Inside a five-way air plug, each line needs a piece that seals on a fixed nozzle in front and carries a tube behind. Put x = 0 where the tube ends, with x toward the hose.

The nozzle is 4.3 mm thick and reaches in to x = -1.8. It seals in an O-ring of 4 x 1 mm. The piece sits in a stepped hole in the plug: 7.8 mm from x = -3.8 to -2.65, then 6.8 mm to x = -1.2. A face plate closes over it with a 7.8 mm pocket whose floor is at x = -4.9 and has a 4.6 mm hole for the nozzle.

The tube is polyurethane, 6 x 4 mm. Air is at 160 kPa or 85 kPa of suction, and the plug is pulled often. Yearly need: 100,000.

The sealing bore decides this part. An O-ring of 1 mm needs about 20 % squeeze, so the gland is 5.9 mm: (5.9 - 4.3)/2 leaves 0.8 mm. It is 1.35 mm long and open in front, where the face plate closes it, so one smooth core pin forms it without a seam. Behind it a 4.5 mm bore guides the nozzle and ends at x = -1.3, clear of its tip.

A head of 7.6 mm, 2.2 mm long, is trapped between plug and face with 0.05 mm of play. It takes the pull of hose and nozzle both ways. The barrel behind it is 6.6 mm.

The barb has two 4.8 mm ridges over 7 mm for the 4 mm tube. The air way is 2.4 mm at its ends. It is moulded in POM. A flat, 0.3 mm deep on the head, sinks the gate's mark so that it does not jam in the seat.

The part in CadQuery (millimetres):

```python
"""Plug barb. A barb whose head holds the gland for an O-ring."""

import math
import cadquery as cq

TUBE_BORE = 4
BARB_D, SHANK_D, BARB_L, AIR_D = 4.8, 4.2, 7, 2.4
PLUG_FRONT = -3.8
HEAD_D, HEAD_L, PLUG_BARREL_D, GATE_FLAT = 7.6, 2.2, 6.6, 0.3  # each barb is a piece of its own, whose head is trapped between plug and face; a flat sinks its gate
PORT_FRONT = PLUG_FRONT - HEAD_L / 2
NOZZLE_D, NOZZLE_IN, GLAND_D, GLAND_L = 4.3, 3.6, 5.9, 1.35  # nozzle and gland squeeze an O-ring 4 x 1 by 20 %


def barb(root, way):
    """The outside of a hose barb with two ridges for tube of 4 mm bore, as (x, radius) from its root to its tip."""
    return [(root + way * x, d / 2) for x, d in ((0, SHANK_D), (1.8, SHANK_D), (1.9, BARB_D), (4.1, SHANK_D), (4.2, BARB_D), (BARB_L, TUBE_BORE - 0.1))]


def turned(points):
    """A solid of revolution along x through (x, radius)."""
    profile = [(points[0][0], 0), *points, (points[-1][0], 0)]
    return cq.Workplane("XY").polyline(profile).close().revolve(360, (0, 0), (1, 0))


def air_way(x0, x1):
    """A bore that two tapered core pins form, meeting in its middle."""
    return turned([(x0, AIR_D / 2), ((x0 + x1) / 2, AIR_D / 2 - abs(x1 - x0) / 2 * math.tan(math.radians(0.6))), (x1, AIR_D / 2)])


step, gland = PORT_FRONT + HEAD_L, [(0, GLAND_D + 0.2), (0.1, GLAND_D), (GLAND_L, GLAND_D), (GLAND_L, NOZZLE_D + 0.3), (NOZZLE_IN, NOZZLE_D + 0.2)]
gate = (
    cq.Workplane("XZ", origin=(PLUG_FRONT, HEAD_D / 2 - GATE_FLAT, 0))
    .rect(HEAD_L + 2, HEAD_D)
    .extrude(-1)
)
port = (
    turned([(PORT_FRONT, HEAD_D / 2), (step, HEAD_D / 2), (step, PLUG_BARREL_D / 2), (0, PLUG_BARREL_D / 2), *barb(0, 1)])
    .cut(turned([(PORT_FRONT + x, d / 2) for x, d in gland]))
    .cut(air_way(PORT_FRONT + NOZZLE_IN, BARB_L))
    .cut(gate)
)

result = port
```
